This sliding sleeve opens and shuts a helium coupling. Depths run inward from the coupling's front face, with the valve shut.

- Guide: 17.5 mm bore. Its O-ring, 17.17 x 1.78 mm, sits in a groove 20.2 mm in diameter at 5.9 to 8.3 mm. The sleeve enters front end first, from behind.
- Stem: 60 degree cone reaching 12.4 mm diameter at 1.2 mm, on a 4.8 mm shank. It stops the sleeve metal to metal.
- Rubber seal, moulded in: 15.2 mm outside to 1.8 mm deep, then a 16 mm rim to 2.8 mm, with an 11.1 mm bore.
- Spring: 15.5 mm outside, 12.5 mm inside, front end at 4.0 mm.
- A port nose pushes the sleeve in 4 mm. A fixed plate at 18.5 mm must end its travel soon after.
- Passage as large as an 8 mm bore; helium at 24 bar.
- Need: 6,000 a year.

Seat, seal recess and sliding face have to be concentric, so the sleeve is turned, with those faces cut in one chucking. Free-cutting steel suits the many small bores, and it is zinc plated.

The outside is 17.4 mm, which gives 0.05 mm a side in the guide and squeezes the O-ring 21%. A lead-in 1.3 mm long narrows the front to 16.2 mm, so it opens the ring on entry. With the sleeve fully back, the lead-in starts at 5.8 mm and stays just clear of the O-ring.

The sleeve is 14 mm long, so its tail meets the plate after 4.5 mm.

A 15.8 mm pocket takes the spring and leaves a 0.8 mm wall. The 10 mm throat passes 60 mm² round the shank. Above it, a short cone out to 10.55 mm is the metal stop, inside the rubber's 11.1 mm bore. The 16 mm undercut keys the seal in and leaves 0.7 mm of wall.

The part in FreeCAD (millimetres):

```python
"""Valve sleeve. Its front face lies at z = 33.8, and depths from it run towards -z."""

import math
import FreeCAD as App
import Part
from FreeCAD import Vector

EDGE = 0.3  # broken edges
LEAD_L, LEAD_H = 1.3, 0.6  # the sleeve's lead-in, which opens its O-ring
FACE_Z = 33.8
TRAVEL = 4.5
BASE_Z = 13.3
BASE_T = 2
HEAD_D = 12.4
HEAD_LAND = 1.2
SEAT_ANGLE = 30
SLEEVE_D, SLEEVE_BORE, POCKET_D, POCKET_Z = 17.4, 10, 15.8, 29.8  # the spring stands in a pocket of the sleeve
SEAL_D, SEAL_Z, KEY_D, KEY_W = 15.2, 31, 16, 1  # the seal's recess, and the undercut that keys it in
BASE_TOP = BASE_Z + BASE_T
TAIL_Z = BASE_TOP + TRAVEL
SEAT_TAPER = 2 * math.tan(math.radians(SEAT_ANGLE))
CONE_TOP = FACE_Z - HEAD_LAND
THROAT_Z = CONE_TOP - (HEAD_D - SLEEVE_BORE) / SEAT_TAPER
STOP_D = HEAD_D - (CONE_TOP - SEAL_Z) * SEAT_TAPER

skin, pocket, bore, recess, key = (d / 2 for d in (SLEEVE_D, POCKET_D, SLEEVE_BORE, SEAL_D, KEY_D))
points = [
    # sliding face
    (skin - EDGE, TAIL_Z), (skin, TAIL_Z + EDGE), (skin, FACE_Z - LEAD_L), (skin - LEAD_H, FACE_Z),
    # seal's undercut recess, the cone that stops on the stem, throat, and spring pocket
    (recess, FACE_Z), (recess, SEAL_Z + KEY_W), (key, SEAL_Z + KEY_W), (key, SEAL_Z),
    (STOP_D / 2, SEAL_Z), (bore, THROAT_Z), (bore, POCKET_Z), (pocket, POCKET_Z), (pocket, TAIL_Z),
]
profile = Part.makePolygon([Vector(x, 0, z) for x, z in points + points[:1]])
sleeve = Part.Face(profile).revolve(Vector(0, 0, 0), Vector(0, 0, 1), 360)

result = sleeve
Part.show(result)
```
